A small tracked tractor has two foot pedals, and this part joins each pedal's pivoting foot plate to its tread. Measured from the pivot, it starts 25 mm above and ends 75 mm forward and 200 mm above, where a round tread 80 mm across sits square on its end. The foot plate is 6.35 mm thick, and its upper edge lies about 66 mm above the pivot where this part passes along its side. A driver in heavy boots may stamp on the tread with 500 N in any direction, and wet salt drips off those boots. The shop needs 300 a year.

The end points fix the length: √(75² + 175²) = 190 mm. A straight round bar does the job, so I saw it from 19.05 mm bright S355 and machine nothing.

The bar lies against the side of the foot plate and is welded along the overlap, which needs no hole or slot. About 146 mm then stands free above the plate. A 500 N push across the tread bends it with 500 × 146 = 73 Nm, or 108 MPa in this section. A 12 mm bar would see about 430 MPa and stay bent.

Both ends are cut square, so the tread sits flat for its weld. Paint after welding keeps the salt off.

CAD program (CadQuery, mm):

```python
"""Pedal rod, standing upright with the middle of its lower end at the origin.

PEDAL gives its two ends as fitted, from the pedal's pivot: (backward, up).
"""

from math import dist
import cadquery as cq

ROD_D = 19.05

PEDAL = ((0, 25), (-75, 200))
length = dist(*PEDAL)

result = cq.Workplane("XY").circle(ROD_D / 2).extrude(length)
```
